This pin is the hinge of a sprung wheel arm under a warehouse robot. It passes through two fixed steel blocks with reamed 18 mm bores, each 19 mm thick, whose outer faces are 120.7 mm apart; block thickness varies with the plate. Between them the arm turns on two bronze bushes of 18 mm bore, their seats centred 10.8 mm from the blocks' inner faces. The arm swings 2.5 degrees each way and loads the pin with up to 290 N m across its axis, plus about 1 kN downward. The pin must stay in place for years of vibration, yet come out with hand tools. Build 600 a year.

I work out the bending first. The blocks' centres are 101.7 mm apart, so 290 N m gives 2.85 kN at each, and the downward load adds at most 0.5 kN to that. Acting 20.3 mm from the bush, the 3.35 kN make 68 N m, or about 120 MPa in an 18 mm pin. C45 carries it without hardening, and since the pin only rocks a few degrees, a fine turned surface is enough for the bronze.

The diameter is 17.96 mm, so the pin slides through both blocks and both bushes by hand. A standard circlip groove, 17 mm in diameter and 1.3 mm wide, near each end keeps it in, and circlip pliers free it.

The grooves' inner shoulders are 121.7 mm apart. That is 1 mm more than the blocks measure, and it takes up the plate's thickness tolerance. Beyond each groove a 2.2 mm collar backs the circlip, chamfered 0.5 mm to start the pin in its bores. It is turned between collet and centre, with both grooves cut in one chucking so that their distance holds.

CAD program (CadQuery, mm):

```python
"""Pivot pin."""

import cadquery as cq

PL19 = 19.05
LEAD_IN = 0.5  # chamfer on seats, bores and shaft ends
TUBE_IN = 267
TUBE_L = 76
PIN_D = 18
PIVOT_BUSH = (18, 24, 18, 30, 3)
BLOCK_GAP = 0.3
BLOCK_OUTS = (TUBE_IN - PIVOT_BUSH[4] - BLOCK_GAP - PL19, TUBE_IN + TUBE_L + PIVOT_BUSH[4] + BLOCK_GAP)
PIN_PLAY = 1  # takes up the thickness tolerance of both blocks
PIN_SEAT = PIN_D - 0.04
PIN_GRIP = BLOCK_OUTS[1] + PL19 - BLOCK_OUTS[0] + PIN_PLAY  # between the circlips


d, groove, wide, end, c = PIN_SEAT, 17, 1.3, 3.5, LEAD_IN  # DIN 471 grooves
pin = (
    cq.Workplane("XY", origin=(0, 0, -end))
    .circle(d / 2)
    .extrude(PIN_GRIP + 2 * end)
    .faces("<Z or >Z")
    .edges()
    .chamfer(c)
)
for z in (-wide, PIN_GRIP):
    pin = pin.cut(
        cq.Workplane("XY", origin=(0, 0, z)).circle(d / 2 + 1).circle(groove / 2).extrude(wide)
    )

result = pin
```
